- Yearly need: 24,000.
- Job: closes the motor end of a ball screw drive in a robot's calf, and hangs the drive from its upper pin.
- Datum: the pin's axis, with distances along the drive.
- Eye bolt: M8, shoulder at 11 mm, 9 mm of thread beyond it.
- Drive case: end face at 22 mm, outside Ø64, bore Ø50.06, four M3 threads on Ø57.
- Inverter board: Ø38.8 × 1.2, bonded in with gap filler, its motor side at 28.7 mm. It needs 6 mm free behind it, and a 3 mm cable must reach it from outside.
- The motor's magnet ring starts at 33 mm.
- Load: up to 4 kN along the axis, push and pull, at every step.
- Dry, under a soft cover.

Everything here is round about one axis except a few holes, so I turn it from 7075-T6 bar, then drill and tap it in a jig.

The 4 kN enters at the eye and leaves at the rim. Under the Ø18 face for the eye the M8 thread has 10 mm of metal, enough for all 9 mm of the bolt. A cone spreads from that face to a flange 5 mm thick, so the end is deepest at the eye. When the drive pulls, each of the four M3 screws takes 1 kN: 1,000 N / 5.03 mm² = 199 MPa. A high-strength screw bears that once with ease, but here it comes at every step: a slack screw would swing by ±99 MPa, and its thread endures only some ±80 MPa. So each screw must be tightened to 2 kN, with about 1.2 N·m. That is 398 MPa, still below the 640 MPa yield of class 8.8, and it keeps the joint shut under the 1 kN, so that the screw feels only a small part of the swing.

A Ø50 spigot, 7 mm long, centres the cap in the case with 0.06 mm of play. The same spigot holds the board: a recess 1.5 mm deep at its end seats it, with 6.5 mm free behind, and gap filler bonds it there. The spigot stops at 29 mm, clear of the magnet ring. A Ø5 hole beside the eye brings in the cable.

The model, in build123d:

```python
"""Screw drive cap."""

import math
from collections import namedtuple
from dataclasses import dataclass
from build123d import *

X = Vector(1, 0, 0)
Z = Vector(0, 0, 1)
ORIGIN = Vector(0, 0, 0)
LEAD_IN = 0.4
CLEARANCE = {2: 2.4, 3: 3.4, 4: 4.5, 5: 5.5}
BEARINGS = {"6804": (20, 32, 7), "6802": (15, 24, 5), "6800": (10, 19, 5), "3200": (10, 30, 14)}


@dataclass(frozen=True)
class Drive:
    """One size of the robot's rotary joint drives, measured from its own output face. The cap takes only the medium size's motor_d and the small size's board_d; its own z = 0 is the pin's axis, with the motor toward +z"""
    name: str
    d: float
    length: float
    nose_d: float  # outer ring of the crossed roller bearing
    nose: float
    hub_d: float  # its inner ring, the output flange
    hub: float
    gear_size: int
    gear_d: float  # pitch circle of the strain wave gear
    gear: float  # output face to the circular spline's back
    spline: float
    motor_d: float
    stack: float
    winding: float
    gap_d: float
    rotor_bore: float
    bearing: str
    shaft_bore: float
    tube_d: float
    screw: int
    screw_length: int
    grip: float  # of a link under the heads of the output screws
    out_count: int
    out_pcd: float
    tie_pcd: float
    plate: float  # thickness of the flange that the tie bolts go into
    board_d: float
    cap_bore: float
    amps: int  # from the bus, at its peak
    motor_torque: float
    rated: float
    peak: float
    speed: float

    shaft_d = property(lambda s: BEARINGS[s.bearing][0])
    pilot = property(lambda s: BEARINGS[s.bearing][1])
    bearing_width = property(lambda s: BEARINGS[s.bearing][2])
    tie_length = property(lambda s: s.length - s.nose + s.plate)
    tie = property(lambda s: s.tie_pcd / 2 * math.sqrt(0.5))
    tie_hole = property(lambda s: s.screw + 0.2)
    spigot_d = property(lambda s: s.gear_d + 4)
    stack_z = property(lambda s: -s.gear - WEB - 1 - s.winding)
    board_z = property(lambda s: s.stack_z - s.stack - s.winding - 1)
    socket_z = property(lambda s: s.board_z - BOARD - 1.5)
    coil_r = property(lambda s: (s.motor_d + s.gap_d) / 4)
    socket_r = property(lambda s: s.board_d / 2 - 8)


MEDIUM = Drive("Medium", d=70, length=64, nose_d=54, nose=10, hub_d=43, hub=10, gear_size=20, gear_d=50, gear=29, spline=9,
               motor_d=50, stack=14, winding=4, gap_d=35, rotor_bore=26, bearing="6802", shaft_bore=12, tube_d=10,
               screw=4, screw_length=10, grip=3.5, out_count=6, out_pcd=34, tie_pcd=62, plate=6, board_d=55, cap_bore=18,
               amps=8, motor_torque=0.42, rated=31, peak=82, speed=360)
SMALL = Drive("Small", d=50, length=46, nose_d=38, nose=6, hub_d=32, hub=8, gear_size=14, gear_d=35, gear=22, spline=7,
              motor_d=38, stack=6, winding=3, gap_d=25, rotor_bore=18, bearing="6800", shaft_bore=7.5, tube_d=6,
              screw=3, screw_length=8, grip=3, out_count=4, out_pcd=27, tie_pcd=44, plate=5, board_d=39, cap_bore=14,
              amps=6, motor_torque=0.1, rated=7.5, peak=20, speed=480)
WEB = 1.5
BOARD = 1.2


def at(origin=ORIGIN, z=Z, x=X):
    return Plane(origin, x_dir=x, z_dir=z)


def polar(radius, angle):
    return radius * math.cos(math.radians(angle)), radius * math.sin(math.radians(angle))


def bolt_circle(d, count, start=0):
    return [polar(d / 2, start + 360 * k / count) for k in range(count)]


def outline(points, radius=0):
    """A polygon that faces +z, with rounded corners if a radius is given."""
    area = sum(a[0] * b[1] - b[0] * a[1] for a, b in zip(points, [*points[1:], points[0]]))
    face = Face(Wire.make_polygon(points if area > 0 else points[::-1]))
    return face.fillet_2d(radius, face.vertices()) if radius else face


def oblong(x0, x1, y0, y1, radius=0):
    return outline([(x0, y0), (x1, y0), (x1, y1), (x0, y1)], radius)


def chamfered(profile):
    """A profile's corners (diameter, z); a third number chamfers that corner."""
    points = []
    for before, corner, after in zip(profile[-1:] + profile[:-1], profile, profile[1:] + profile[:1]):
        a, b, c = (Vector(p[0] / 2, p[1]) for p in (before, corner, after))
        points += [b + (p - b).normalized() * corner[2] for p in (a, c)] if len(corner) > 2 else [b]
    return [(2 * p.X, p.Y) for p in points]


def turned(*profile):
    """A piece of revolution about z."""
    with BuildPart() as piece:
        with BuildSketch(Plane.XZ):
            add(outline([(d / 2, z) for d, z in chamfered(profile)]))
        revolve(axis=Axis.Z)
    return piece.part


Form = namedtuple("Form", "outer hollow")


def formed(form):
    with BuildPart() as piece:
        add(form.outer)
        if form.hollow:
            add(form.hollow, mode=Mode.SUBTRACT)
    return piece.part


Cut = namedtuple("Cut", "kind note plane d depth points", defaults=[((0, 0),)])
EYE_NECK = 11
SCREW_CAP = (EYE_NECK, 17, 22)  # boss, flange, joint
SCREW_CASE_D, SCREW_CASE_PCD = 64, 57
SCREW_CAP_PROFILE = [(0, SCREW_CAP[0]), (18, SCREW_CAP[0]), (40, SCREW_CAP[1]), (SCREW_CASE_D, SCREW_CAP[1], LEAD_IN), (SCREW_CASE_D, SCREW_CAP[2]), (MEDIUM.motor_d, SCREW_CAP[2]),
                     (MEDIUM.motor_d, SCREW_CAP[2] + 7, LEAD_IN), (SMALL.board_d, SCREW_CAP[2] + 7), (SMALL.board_d, SCREW_CAP[2] + 5.5), (SMALL.board_d - 2.4, SCREW_CAP[2] + 5.5),
                     (SMALL.board_d - 2.4, SCREW_CAP[2] - 1), (0, SCREW_CAP[2] - 1)]
SCREW_CAP_CUTS = [Cut("jig tap", "thread of the eye", at((0, 0, SCREW_CAP[0]), -Z), 8, 13), Cut("jig", "screws", at((0, 0, SCREW_CAP[1]), -Z), CLEARANCE[3], 6, bolt_circle(SCREW_CASE_PCD, 4, 45)),
                  Cut("jig", "cable way", at((0, 0, SCREW_CAP[2] - 1)), 5, 10, ((-14, 0),))]
form = Form(turned(*SCREW_CAP_PROFILE), None)
cuts = SCREW_CAP_CUTS

with BuildPart() as piece:
    add(formed(form))
    for cut in cuts:
        if cut.kind in ("seat", "counterbore"):
            with BuildSketch(cut.plane):
                with Locations(*cut.points):
                    Circle(cut.d / 2)
            extrude(amount=cut.depth, mode=Mode.SUBTRACT)
        elif cut.kind == "face":
            with BuildSketch(cut.plane):
                add(oblong(*(v for pair in zip(*cut.points) for v in pair)))
            extrude(amount=cut.depth, mode=Mode.SUBTRACT)
        elif cut.kind == "slot":
            a, b = map(Vector, cut.points)
            with BuildSketch(cut.plane.offset(1)):
                SlotCenterPoint((a + b) / 2, b, cut.d)
            extrude(amount=-cut.depth - 1, mode=Mode.SUBTRACT)
        else:
            mouth = LEAD_IN * (cut.kind == "bore")
            tool = turned((0, 1), (cut.d + 2 * mouth, 1), (cut.d + 2 * mouth, 0), (cut.d, -LEAD_IN), (cut.d, -cut.depth), (0, -cut.depth))
            with Locations(*[cut.plane.location * Pos(point) for point in cut.points]):
                add(tool, mode=Mode.SUBTRACT)

result = piece.part
```
